A ceiling fan's pipe rod (26.5 to 27.3 mm across) hangs in a fixed spherical seat through this part, which must let it lean 12° any way yet stop it spinning under 3.2 N·m. With the centre of the 25 mm radius seat as datum, the seat bears from 9.5 to 15.5 mm down and has a 28 mm gap on one side; opposite the gap stands a fixed key, 20 mm from the axis, 3.4 mm wide at 7 mm down and 4 mm at 15.5 mm. A loose steel pin, 6 × 36 mm, crosses the rod 9.5 mm down, square to the key's direction, and brings 360 N; it must not work out, nor may the rod rattle, and a control box lies 20 mm above the datum. Yearly need: 50,000.

Only a band below the centre touches the seat, so the part is a half-ball: flat at the centre and cut off 20 mm lower. It is moulded in 30% glass-filled nylon. The seat pressure is only about 1 MPa.

The inside is cored to a 3 mm shell and a wall round the bore of 2.7 mm, thinning to 2.4 mm at the top and 2 mm behind the groove, which leaves only the foot thicker, at about 5 mm, and the rib round the set screw, at up to 4.5 mm. The pin drops into an open cradle from above, and the shell closes off both its ends. Each end puts 180 N on 6 × 2.7 mm, about 11 MPa.

The bore is 27.5 mm, to take the largest pipe. An M3 set screw opposite the groove presses on the rod and stops rattle.

The groove for the key is 4 mm wide at the centre and flares by 12 degrees each side, so the ball can lean with the key in it but turn only a few degrees.

CAD program (CadQuery, mm):

```python
"""Hanger ball."""

from math import radians, tan
import cadquery as cq

KEY_W = 4
BALL_R = 25
BALL_H = 20
BALL_WALL = 3
BALL_BORE = 27.5
GROOVE_X = 16
BALL_SCREW_DROP = 5
SWING = 12
PIN_D = 6
PIN_HOLE = 6.1
BALL_PIN_DROP = 9.5


def ball_groove(wall=0):
    """It flares by the angle of swing, so that the rod can lean with the bracket's key in it."""
    x = GROOVE_X - wall + BALL_R / 2
    return (
        cq.Workplane("XY")
        .moveTo(x, 0)
        .rect(BALL_R, KEY_W + 2 * wall)
        .workplane(offset=-BALL_H)
        .moveTo(x - 0.3, 0)
        .rect(BALL_R, KEY_W + 2 * (wall + BALL_H * tan(radians(SWING))))
        .loft()
    )


def ball_moulding():
    bore, inner, floor = BALL_BORE / 2, BALL_R - BALL_WALL, -BALL_PIN_DROP - PIN_D / 2
    rib = (  # rib round the set screw
        cq.Workplane("XY", origin=(-BALL_R, 0, floor))
        .rect(BALL_R, 4.5)
        .extrude(-floor, taper=0.7)
    )
    hollow = (
        cq.Workplane("XY")
        .sphere(inner)
        .intersect(
            cq.Workplane("XY", origin=(0, 0, floor))
            .box(2 * BALL_R, 2 * BALL_R, -floor, centered=(True, True, False))
        )
        .cut(cq.Solid.makeCone(bore + 2.8, bore + 2.6, -floor, cq.Vector(0, 0, floor)))
        .cut(ball_groove(2.5))
        .cut(rib)
    )
    pin_z = floor + PIN_HOLE / 2
    cradle = (  # cradle of the pin
        cq.Workplane("XZ")
        .moveTo(-PIN_HOLE / 2, pin_z)
        .threePointArc((0, floor), (PIN_HOLE / 2, pin_z))
        .lineTo(PIN_HOLE / 2 + 0.2, pin_z - floor)
        .lineTo(-PIN_HOLE / 2 - 0.2, pin_z - floor)
        .close()
        .extrude(bore + 3.5, both=True)
    )
    return (
        cq.Workplane("XY")
        .sphere(BALL_R)
        .rotate((0, 0, 0), (0, 0, 1), 90)
        .intersect(
            cq.Workplane("XY", origin=(0, 0, -BALL_H))
            .box(2 * BALL_R, 2 * BALL_R, BALL_H, centered=(True, True, False))
        )
        .cut(hollow)
        .cut(cq.Solid.makeCone(bore, bore + 0.2, BALL_H, cq.Vector(0, 0, -BALL_H)))
        .cut(cradle)
        .cut(ball_groove())
    )


screw_hole = (  # M3
    cq.Workplane("YZ", origin=(-BALL_R, 0, -BALL_SCREW_DROP))
    .circle(1.5)
    .extrude(BALL_R / 2)
)

result = ball_moulding().cut(screw_hole)
```
